This body carries the bypass valve in a filter element's top cap. Zero is the cap's outer face; inward is positive. The cap is 0.8 mm thick with a 47.5 mm hole, a ledge at 10.8 mm and an 87.4 mm bore beyond. A core tube (50.4/52 mm) stands on the body at 13.3 mm and a jacket (84.8/86 mm) at 14.3 mm, both in epoxy that must stay out of the core. A poppet, 41.4 mm across with a 45 degree cone, seals at 39.5 mm mean diameter near 4.9 mm and lifts 10 mm inward; its 4.7 mm stem reaches to -18 mm. A spring basket, pushing with 268 N, is welded into a 46.2 mm bore ending at 23.3 mm. Outside, a 3 mm wire spring of 46 mm bore, end turn pitched 3.05 mm, grips the body against a 60 N pull. Leave 250 mm² for oil up to 95 °C. Make 30,000 yearly.

Seat, guide, epoxy wall and spring grip all have to be concentric, so they are one moulding in PA6-GF30, filled from the centre to keep the seat round.

A flange of 86.9 mm, 2.5 mm thick, rests on the ledge and closes the epoxy trough. Six pads, 1 mm high, carry the jacket and let epoxy under it. The 49.6 mm collar fits inside the core and keeps epoxy out.

The seat is a raised 45 degree ring from 38.8 to 40.2 mm. Round the lifted poppet the bore is 46 mm, leaving about 315 mm². Eight 8 mm ports in the face give about 395 mm². The nose reaches -24 mm, so a 5 mm centre hole still guides 11 mm of stem at full lift. Four ribs between the ports tie its sleeve to the wall.

The 46 mm foot has a length of thread, 0.6 mm high, behind which the wire spring's last turn sits. Its hold is to be proved by a pull test.

The model, in CadQuery:

```python
"""Valve body."""

from math import radians, tan
import cadquery as cq

CAP_D = 89
STEP_H = 10
CAP_BEND = 1.6
CAP_T = 0.8
JACKET_D, JACKET_T = 86, 0.6
CORE_D, CORE_T = 52, 0.8
NOSE_D, NOSE_H, NOSE_R = 43, 24, 1.5
FOOT_D, FOOT_H, FOOT_R = 46, 7.5, 0.8
PORT_D, PORT_CIRCLE, PORTS, PORT_TURN, CENTRE_D = 8, 30, 8, 27, 5
BEAD_H, BEAD_CREST, BEAD_FLANK, BEAD_SPAN = 0.6, 0.5, 35, 44
WALL, FACE_T, DRAFT, ROOT_R = 2.5, 3, 0.75, 1
DRUM_D, DRUM_BORE, DRUM_Z = 52, 46.2, CAP_T + 0.5
COLLAR_D, COLLAR_H = CORE_D - 2 * CORE_T - 0.8, 10
FLANGE_D, FLANGE_R = CAP_D - 2 * CAP_T - 0.5, CAP_BEND + 0.2
PADS, PAD_CIRCLE, PAD_L, PAD_W, PAD_H = 6, JACKET_D - 2 * JACKET_T, 1.8, 4, 1  # the jacket's seat; the epoxy passes between them
SEAT_D, SEAT_Z, SEAT_W, SEAT_TOP_D, SEAT_ROOT_D = 38.8, 4.5, 0.7, 41.6, 42.6  # a 45 degree cone in a raised ring
SLEEVE_D, SLEEVE_END = 9, 3
RIBS, RIB_T, RIB_H = 4, 1.6, 10
COIL_WIRE = 3
COIL_TURN = 19
CLOSED_PITCH = 3.05
FLANGE_Z = STEP_H + CAP_T
CORE_Z = FLANGE_Z + WALL
COLLAR_Z = CORE_Z + COLLAR_H
SLOPE = tan(radians(DRAFT))


def turned(corners):
    """A half section through (radius, z) or (radius, z, corner radius), revolved about z."""
    outline = cq.Wire.makePolygon([cq.Vector(*corner[:2]) for corner in corners], close=True)
    section = cq.Sketch().face(outline)
    for r, z, radius in (corner for corner in corners if len(corner) == 3):
        section = section.vertices(cq.selectors.NearestToPointSelector((r, z, 0))).fillet(radius).reset()
    return cq.Workplane("XZ").placeSketch(section).revolve(360, (0, 0, 0), (0, 1, 0))


def make_pads():
    return (
        cq.Workplane("XY", origin=(0, 0, CORE_Z))
        .polarArray(PAD_CIRCLE / 2, 0, 360, PADS)
        .rect(PAD_L, PAD_W)
        .extrude(PAD_H)
    )


def make_bead():
    """On the foot's +y side, half a pitch ahead of the spring's last turn, so that it also fits between closed coils."""
    foot, crest, root = FOOT_D / 2, BEAD_CREST / 2, BEAD_CREST / 2 + 2 * BEAD_H * tan(radians(BEAD_FLANK))
    z = -COIL_WIRE / 2 - CLOSED_PITCH * (1.5 - (PORT_TURN - COIL_TURN) / 360)
    helix = cq.Wire.makeHelix(CLOSED_PITCH, CLOSED_PITCH / 2, foot, center=cq.Vector(0, 0, z))
    return (
        cq.Workplane("XZ")
        .polyline([(foot - BEAD_H, z - root), (foot + BEAD_H, z - crest), (foot + BEAD_H, z + crest), (foot - BEAD_H, z + root)])
        .close()
        .sweep(cq.Workplane(obj=helix), isFrenet=True)
        .intersect(cq.Workplane("XY").box(BEAD_SPAN, 2 * FOOT_D, 2 * FOOT_H))
    )


face, back, shoulder = -NOSE_H, FACE_T - NOSE_H, DRUM_Z + WALL
nose = [(0, face), (NOSE_D / 2, face, NOSE_R), (NOSE_D / 2 + SLOPE * (NOSE_H - FOOT_H), -FOOT_H, FOOT_R / 2)]
foot = [(FOOT_D / 2, -FOOT_H, FOOT_R), (FOOT_D / 2, DRUM_Z, ROOT_R / 2)]
drum = [(DRUM_D / 2, DRUM_Z + SLOPE * (DRUM_D - FOOT_D) / 2, ROOT_R), (DRUM_D / 2 + SLOPE * (FLANGE_Z - DRUM_Z), FLANGE_Z, ROOT_R)]
flange = [(FLANGE_D / 2, FLANGE_Z, FLANGE_R), (FLANGE_D / 2, CORE_Z)]
collar = [(COLLAR_D / 2, CORE_Z, ROOT_R / 3), (COLLAR_D / 2 - SLOPE * COLLAR_H, COLLAR_Z), (DRUM_BORE / 2, COLLAR_Z)]
seat = [(DRUM_BORE / 2 - SLOPE * (COLLAR_Z - shoulder), shoulder, ROOT_R / 2), (SEAT_ROOT_D / 2, shoulder, ROOT_R / 2),
        (SEAT_TOP_D / 2, SEAT_Z + SEAT_W), (SEAT_D / 2 + SEAT_W, SEAT_Z + SEAT_W), (SEAT_D / 2, SEAT_Z)]
sleeve = [(SLEEVE_D / 2 + SLOPE * (SLEEVE_END - back), back, ROOT_R), (SLEEVE_D / 2, SLEEVE_END), (0, SLEEVE_END)]
body = turned([*nose, *foot, *drum, *flange, *collar, *seat, (SEAT_D / 2 - SLOPE * (SEAT_Z - back), back), *sleeve])
body = body.union(make_bead()).union(make_pads())

# ribs between the ports
rib_pair = cq.Workplane("XY", origin=(0, 0, back)).rect(SEAT_D + WALL, RIB_T).extrude(RIB_H, taper=DRAFT)
for i in range(RIBS // 2):
    body = body.union(rib_pair.rotate((0, 0, 0), (0, 0, 1), 180 / PORTS + i * 360 / RIBS))

ports = (
    cq.Workplane("XY", origin=(0, 0, face))
    .polarArray(PORT_CIRCLE / 2, 0, 360, PORTS)
    .circle(PORT_D / 2)
    .extrude(FACE_T, taper=DRAFT)
)
body = body.cut(ports)
body = body.faces("<Z").workplane(centerOption="ProjectedOrigin", origin=(0, 0, 0)).hole(CENTRE_D)

result = body
```
